The display half of a hardness tester's case, 3,000 a year, shares with a matching rear half (x 27.5 to 152, y -11 to 43, joint at z 0) a 30 N push and 2 N·m twist on the nose; x runs from the contact face, y and z from the impact axis. Between them lie the nose sleeve (16 mm necks at x 27.5 to 29.7 and at 54.5, 5.2 mm cross hole at 33.6), a 12.7 mm loading tube on the axis, a 24x9.7 mm slider sweeping x 62 to 113.5, and, in the end face, 8.8 mm buttons at y 0 (the release, with 1.6 mm of travel and its spring seated at x 141.5) and 30 and a USB socket at y 16. The front carries a 65x21.6x1 mm window at 89.2/26.2 (x/y), a 21.5x26 mm key film at 136.5/26.2, a 3x1.5 mm light pipe at 47.5/23.2 and, at z 4.9, a board with holes at 51/16, 51/28, 127/16 and 127/36, kept from chips.

So many seats, bosses and openings at 3,000 a year suit injection moulding, here in ABS with 2 mm walls and drafted 1.2 mm ribs. The nose seats and end holes are split at the joint, so they need no side cores.

The nose rests in two seats 26 mm apart. A 5 mm dowel enters its cross hole; with another in the rear half, each carries about 2000 / (2 x 8) = 125 N of the twist. The dowel is cored, to avoid a thick lump in the wall.

The slider's slot is 10.2 mm wide, 0.25 mm clear each side, with a skirt that deepens the guide. A wall at y 8.8 keeps chips that fall through it off the board.

Beside the loading tube only 9 - 6.35 = 2.65 mm is free, too little for a 4.6 mm screw boss. Three hooks close that edge, at the price of one slide in the mould, and the bosses for four case screws stand elsewhere. The window lies on a ledge, with its top 1.1 mm below the face.

CAD program (build123d, mm):

```python
"""Front shell."""

from math import radians, tan
from build123d import *

HALF = 12  # thickness of one shell, from the joint at z = 0, where the impact axis lies
NECK_X, END_X, NEAR_Y, FAR_Y = 27.5, 152, -11, 43
SHOULDER_X, SHOULDER_ANGLE = 32.3, 17.5
NECK_R, SHOULDER_R, CORNER_R = 5, 10, 5
BEVEL, BEVEL_R, SIDE_DRAFT = 3, 1.5, 1.5
WALL, DRAFT, RIB = 2, 0.6, 1.2
FLOOR = HALF - WALL
LIP_X, LIP_H, LIP_T, LIP_PLAY = 31, 1.5, 0.95, 0.1
SNAPS_X, SNAP_L, SNAP_T, SNAP_Y, SNAP_Z, SNAP_BARB, SNAP_LEAD = (43, 84, 124), 8, 0.8, -9.3, 5.5, 0.5, 1.5  # shut the side that has no room for screws
DISH_X, DISH_D, DISH_DEPTH = 44, 13.5, 1.8
GROOVE_X, GROOVE_Y, GROOVE_L, GROOVE_W, GROOVE_DEPTH = 46, 13.5, 17.5, 1, 0.5
BAND_X0, BAND_X1, BAND_W, BAND_DEPTH, BAND_CROWN_R = 53, 146, 11.6, 0.8, 25
GRIP_PITCH, GRIP_W, GRIP_L, FRONT_GRIPS, REAR_GRIPS = 3, 1.4, 10, 3, 11
SLOT_X, SLOT_W, SKIRT_Z = 62, 10.2, 6.7  # height of the skirt's lower edge above the joint
POWER_Y, USB_Y, BUTTON_D, BUTTON_PLAY, GUARD_D, GUARD_H = 30, 16, 8.8, 0.4, 12, 0.4
USB_W, USB_H, USB_PLAY = 7.7, 3.9, 0.5  # USB Mini-B receptacle
TAIL_SEAT_X = 54.5
SEAT_RIB_X = 141.5
STOP_RIB_Y = 2.2
DUST_WALL_Y = 8.8
CASE_SCREWS = [(41, 12), (48.5, 35), (143, 7.3), (144.5, 36)]
BOARD_SCREWS = [(51, 16), (51, 28), (127, 16), (127, 36)]
PILOT_D = 1.6
BOSS_D = 4.6
PANEL_Y = 26.2
WINDOW_X, WINDOW_L, WINDOW_W, WINDOW_R, WINDOW_T, WINDOW_SUNK, WINDOW_SLOPE = 89.2, 65, 21.6, 4, 1, 1.1, 27
LEDGE_Z, LEDGE_T, VIEW_L, VIEW_W = HALF - WINDOW_SUNK - WINDOW_T, 1.2, 57, 15  # behind the window
KEYPAD_X = 136.5
KEYPAD_L = 21.5
KEYPAD_W = 26
KEYPAD_R = 1
KEYPAD_SUNK = 0.35
KEY_L = 16
KEY_W = 6.5
KEY_PITCH = 8
KEYS = [(KEYPAD_X, PANEL_Y + i * KEY_PITCH) for i in (1, 0, -1)]
LAMP_X, LAMP_Y, PIPE_L, PIPE_T = 47.5, 23.2, 3, 1.5
KEY_HOLE_D = 4.4
KEY_WELL = 0.6
BOARD_Z, BOARD_T = 3.3, 1.6
BOARD_TOP = BOARD_Z + BOARD_T
BOARD_X1 = 150.6
NOSE_X = 6
NOSE_GROOVE_D = 16
NOSE_GROOVE_W = 2.2
NOSE_FLANGE_L = 7.8
NOSE_GROOVE_Z = NECK_X - NOSE_X
NOSE_FLANGE_Z = NOSE_GROOVE_Z + NOSE_GROOVE_W
DOWEL_D = 5
DOWEL_TIP = 6.7
DOWEL_Z = NOSE_FLANGE_Z + NOSE_FLANGE_L / 2
SLIDER_X = 89.5
SLIDER_L = 24
SLOT_END = SLIDER_X + SLIDER_L + 0.5
EDGE = 0.3
RELEASE_TRAVEL = 1.6
BUTTON_FLANGE_L = 0.9
BUTTON_FLANGE_X = END_X - WALL - 0.1 - BUTTON_FLANGE_L
RELEASE_STOP_X = BUTTON_FLANGE_X - RELEASE_TRAVEL
PIN_D = 2
BUTTON_SPRING = (0.6, 6.6, 5, 8.8, BUTTON_FLANGE_X - SEAT_RIB_X)  # 1.6 to 3.5 N
CUT = Mode.SUBTRACT


def cone(d0, d1, z0, z1, mode=Mode.ADD):
    with Locations((0, 0, (z0 + z1) / 2)):
        Cone(d0 / 2, d1 / 2, z1 - z0, mode=mode)


def rod_x(d, x0, x1, y=0, z=0, mode=Mode.ADD):
    with Locations(((x0 + x1) / 2, y, z)):
        Cylinder(d / 2, x1 - x0, rotation=(0, 90, 0), mode=mode)


def rim(builder, d, z):
    """The circular edge of that diameter at that height."""
    return [e for e in builder.edges().filter_by(GeomType.CIRCLE) if abs(2 * e.radius - d) + abs(e.arc_center.Z - z) < 1e-4]


def pad(x, y, length, width, tip, root, r=0, draft=DRAFT, mode=Mode.ADD):
    """A drafted block that has its size at the height tip and widens toward the height root."""
    grow = abs(root - tip) * tan(radians(draft))
    with BuildSketch(Plane((x, y, root), (1, 0, 0), (0, 0, tip - root)), mode=Mode.PRIVATE) as foot:
        Rectangle(length + 2 * grow, width + 2 * grow)
        if r:
            fillet(foot.vertices(), r + grow)
    extrude(foot.sketch, abs(root - tip), taper=draft, mode=mode)


def posts(places, d, tip, root, mode=Mode.ADD):
    """Drafted round bosses or cored holes, of diameter d at the height tip."""
    wide = d + 2 * abs(root - tip) * tan(radians(DRAFT))
    with Locations(*places):
        cone(*((d, wide, tip, root) if tip < root else (wide, d, root, tip)), mode=mode)


def dish(d, depth, x, z, thicker=0, mode=CUT):
    """The ball that leaves a hollow d across in a face at the height z."""
    radius = (d * d / 4 + depth * depth) / (2 * depth)
    with Locations((x, 0, z - depth + radius)):
        Sphere(radius + thicker, rotation=(90, 0, 0), mode=mode)


def outline(inset):
    """Plan of the case, drawn on past the neck."""
    slope = tan(radians(SHOULDER_ANGLE))
    start = NECK_X - 15
    corners = [(start, NEAR_Y), (END_X, NEAR_Y), (END_X, FAR_Y), (SHOULDER_X + (FAR_Y + NEAR_Y) * slope, FAR_Y), (SHOULDER_X, -NEAR_Y), (start, -NEAR_Y)]
    with BuildSketch() as plan:
        with BuildLine():
            FilletPolyline(*corners, radius=[CORNER_R, CORNER_R, CORNER_R, SHOULDER_R, NECK_R, CORNER_R], close=True)
        make_face()
        if inset:
            offset(amount=-inset)
    return plan.sketch


def half_case(inset, side):
    """The solid front (side 1) or rear (side -1) of the case; with an inset, the room inside."""
    with BuildPart() as half:
        extrude(outline(inset), HALF - inset, dir=(0, 0, 1), taper=SIDE_DRAFT)
        chamfer(half.faces().sort_by(Axis.Z)[-1].edges(), BEVEL - 0.6 * inset)
        fillet([e for e in half.edges() if e.center().Z > HALF / 2 + 1 and e.bounding_box().size.Z < 0.01], BEVEL_R - inset / 4)
        split(bisect_by=Plane((NECK_X + inset, 0, 0), z_dir=(1, 0, -tan(radians(1)))))
    return half.part if side > 0 else half.part.mirror(Plane.XY)


def lip(play):
    """The tongue of the rear shell; with play, the rebate that takes it."""
    with BuildPart() as tongue:
        extrude(outline(WALL - LIP_T - play), LIP_H + 2 * play, dir=(0, 0, 1), taper=SIDE_DRAFT)
        extrude(outline(WALL + 5 * play), HALF, dir=(0, 0, 1), mode=CUT)
        split(bisect_by=Plane.YZ.offset(LIP_X - 3 * play))
        with Locations((END_X, POWER_Y / 2, 0)):
            Box(2 * CORNER_R, POWER_Y + GUARD_D - 6 * play, HALF, mode=CUT)
        with Locations(*[(x, NEAR_Y) for x in SNAPS_X]):
            Box(SNAP_L + 2 - 6 * play, 4 * WALL, HALF, mode=CUT)
    return tongue.part


def snaps():
    """The hooks of the front shell."""
    tip, root, back = -SNAP_Z - SNAP_LEAD, FLOOR - 1, SNAP_Y + SNAP_T
    with BuildPart() as blades:
        for x in SNAPS_X:
            pad(x, SNAP_Y, SNAP_L, 2 * WALL, tip, root)
    with BuildPart() as hooks:
        with BuildSketch(Plane.YZ):
            Polygon((SNAP_Y, root), (SNAP_Y, -SNAP_Z), (SNAP_Y - SNAP_BARB, -SNAP_Z), (SNAP_Y - SNAP_BARB, -SNAP_Z - 0.3),
                    (SNAP_Y + 0.1, tip), (back, tip), (back + 0.3, root), align=None)
        extrude(amount=END_X)
        add(blades.part, mode=Mode.INTERSECT)
    return hooks.part


def end_holes():
    """Holes for nose, buttons and socket, split between the shells."""
    with BuildPart() as holes:
        rod_x(NOSE_GROOVE_D, NECK_X - 1, NECK_X + WALL + 1)
        pad(BOARD_X1 - 1, USB_Y + 0.4, 2.5, 13.6, BOARD_TOP + 0.3, 0)  # the board carries the socket out to the end face
        for y in (0, POWER_Y):
            rod_x(BUTTON_D + BUTTON_PLAY, END_X - WALL - 0.5, END_X + 2, y)
        with BuildSketch(Plane.YZ.offset(END_X - WALL - 0.5)) as port:
            with Locations((USB_Y, BOARD_Z - USB_H / 2)):
                Trapezoid(USB_W + USB_PLAY + 0.1, USB_H + USB_PLAY, 89)
            fillet(port.vertices(), 0.7)
        extrude(amount=2 * WALL)
    return holes.part


def shell(side, inner):
    """One shell with its inner features, guard rings and end holes."""
    outside = half_case(0, side)
    with BuildPart() as guards:
        for y in (0, POWER_Y):
            rod_x(GUARD_D, END_X - 1, END_X + 2, y)
        add(outside.moved(Location((GUARD_H, 0, 0))), mode=Mode.INTERSECT)
    with BuildPart() as stops:  # take the thumb's force from the release button's flange
        for y in (-STOP_RIB_Y, STOP_RIB_Y):
            pad((SEAT_RIB_X - RIB / 2 + RELEASE_STOP_X) / 2, y, RELEASE_STOP_X - SEAT_RIB_X + RIB / 2 - 0.1, RIB, 0, side * (FLOOR + 0.5))
        rod_x(BUTTON_SPRING[1] + 0.7, SEAT_RIB_X - RIB, END_X, mode=CUT)
    with BuildPart() as ribs:
        add(inner)
        add(stops.part)
        pad(SEAT_RIB_X - RIB / 2, (NEAR_Y + 6) / 2, RIB, 6 - NEAR_Y, 0, side * (FLOOR + 0.5))  # seat of the button spring
        rod_x(PIN_D + 0.6, SEAT_RIB_X - 2 * RIB, SEAT_RIB_X + RIB, mode=CUT)
        pad(TAIL_SEAT_X, (NEAR_Y + DUST_WALL_Y) / 2, RIB, DUST_WALL_Y - NEAR_Y, 0, side * (FLOOR + 0.5))  # second seat of the nose
        pad((TAIL_SEAT_X + SEAT_RIB_X) / 2, DUST_WALL_Y, SEAT_RIB_X - TAIL_SEAT_X + RIB, RIB, 0, side * (FLOOR + 0.5))  # keeps chips off board and cell
        rod_x(NOSE_GROOVE_D, TAIL_SEAT_X - RIB, TAIL_SEAT_X + RIB, mode=CUT)
        add(half_case(WALL / 2, side), mode=Mode.INTERSECT)
    with BuildPart() as body:
        add(outside)
        add(half_case(WALL, side), mode=CUT)
        add(guards.part)
        add(ribs.part)
        add(end_holes(), mode=CUT)
        posts([(NOSE_X + DOWEL_Z, 0)], DOWEL_D, side * DOWEL_TIP, side * FLOOR)
        chamfer(rim(body, DOWEL_D, side * DOWEL_TIP), EDGE)
        posts([(NOSE_X + DOWEL_Z, 0)], DOWEL_D - 2 * RIB - 0.2, side * FLOOR, 0, CUT)
    return body.part


def front_openings():
    """All that is sunk into the face, or goes through it."""
    grips = [SLOT_X - GRIP_W / 2 + 0.1 - i * GRIP_PITCH for i in range(FRONT_GRIPS)]
    grips += [SLOT_END + GRIP_W / 2 - 0.1 + i * GRIP_PITCH for i in range(REAR_GRIPS)]
    with BuildPart() as ribs:
        for x in grips:
            pad(x, 0, GRIP_W - 0.2, GRIP_L, HALF, FLOOR, 0.4, 5)
        rod_x(2 * BAND_CROWN_R, BAND_X0, BAND_X1, z=HALF - 0.1 - BAND_CROWN_R, mode=Mode.INTERSECT)
    with BuildPart() as cuts:
        pad((BAND_X0 + BAND_X1) / 2, 0, BAND_X1 - BAND_X0, BAND_W, FLOOR + 0.2, HALF + 1, 1.5, 3)
        rod_x(2 * BAND_CROWN_R, BAND_X0 - 1, BAND_X1 + 1, z=HALF - BAND_DEPTH - BAND_CROWN_R, mode=CUT)
        add(ribs.part, mode=CUT)
        pad((SLOT_X + SLOT_END) / 2, 0, SLOT_END - SLOT_X, SLOT_W, SKIRT_Z, HALF + 1)
        dish(DISH_D, DISH_DEPTH, DISH_X, HALF, mode=Mode.ADD)
        pad(GROOVE_X, GROOVE_Y, GROOVE_L, GROOVE_W, HALF - GROOVE_DEPTH, HALF + 1, 0.4, 3)
        pocket = (WINDOW_X, PANEL_Y, WINDOW_L + 0.4, WINDOW_W + 0.4)
        pad(*pocket, HALF - WINDOW_SUNK, HALF, WINDOW_R + 0.2, 90 - WINDOW_SLOPE)
        pad(*pocket, LEDGE_Z, HALF, WINDOW_R + 0.2, 0)
        pad(WINDOW_X, PANEL_Y, VIEW_L, VIEW_W, LEDGE_Z - LEDGE_T, HALF, 1, 3)
        pad(KEYPAD_X, PANEL_Y, KEYPAD_L + 0.3, KEYPAD_W + 0.3, HALF - KEYPAD_SUNK, HALF + 1, KEYPAD_R + 0.1, 3)
        for x, y in KEYS:  # each key sinks into a well of its own; the film is stuck down all round it
            pad(x, y, KEY_L + 1, KEY_W + 0.5, HALF - KEYPAD_SUNK - KEY_WELL, HALF, 1, 3)
        posts(KEYS, KEY_HOLE_D, FLOOR, HALF)
        pad(LAMP_X, LAMP_Y, PIPE_L + 0.4, PIPE_T + 0.4, FLOOR, HALF + 1)
        split(bisect_by=Plane.XY.offset(HALF), keep=Keep.BOTTOM)
    return cuts.part


def pilot_holes():
    with BuildPart() as holes:
        posts(CASE_SCREWS, PILOT_D, FLOOR, 0)
        posts(BOARD_SCREWS, PILOT_D, FLOOR + 0.5, BOARD_TOP)
    return holes.part


with BuildPart() as inner:
    dish(DISH_D, DISH_DEPTH, DISH_X, HALF, WALL, Mode.ADD)
    pad((BAND_X0 + BAND_X1) / 2, 0, BAND_X1 - BAND_X0 + 1, BAND_W + 1, FLOOR - BAND_DEPTH, HALF, 2, 30)
    pad((SLOT_X + SLOT_END) / 2, 0, SLOT_END - SLOT_X + 2 * RIB + 0.2, SLOT_W + 2 * RIB + 0.2, SKIRT_Z, HALF, RIB)  # guides the slider
    pad(WINDOW_X, PANEL_Y, WINDOW_L + 2, WINDOW_W + 2, LEDGE_Z - LEDGE_T, HALF, WINDOW_R + 1, 45)
    posts(CASE_SCREWS, BOSS_D, 0, HALF)
    posts(BOARD_SCREWS, BOSS_D, BOARD_TOP, HALF)
with BuildPart() as front:
    add(shell(1, inner.part))
    add(lip(LIP_PLAY), mode=CUT)
    add(snaps())
    add(front_openings(), mode=CUT)
    add(pilot_holes(), mode=CUT)

result = front.part
```
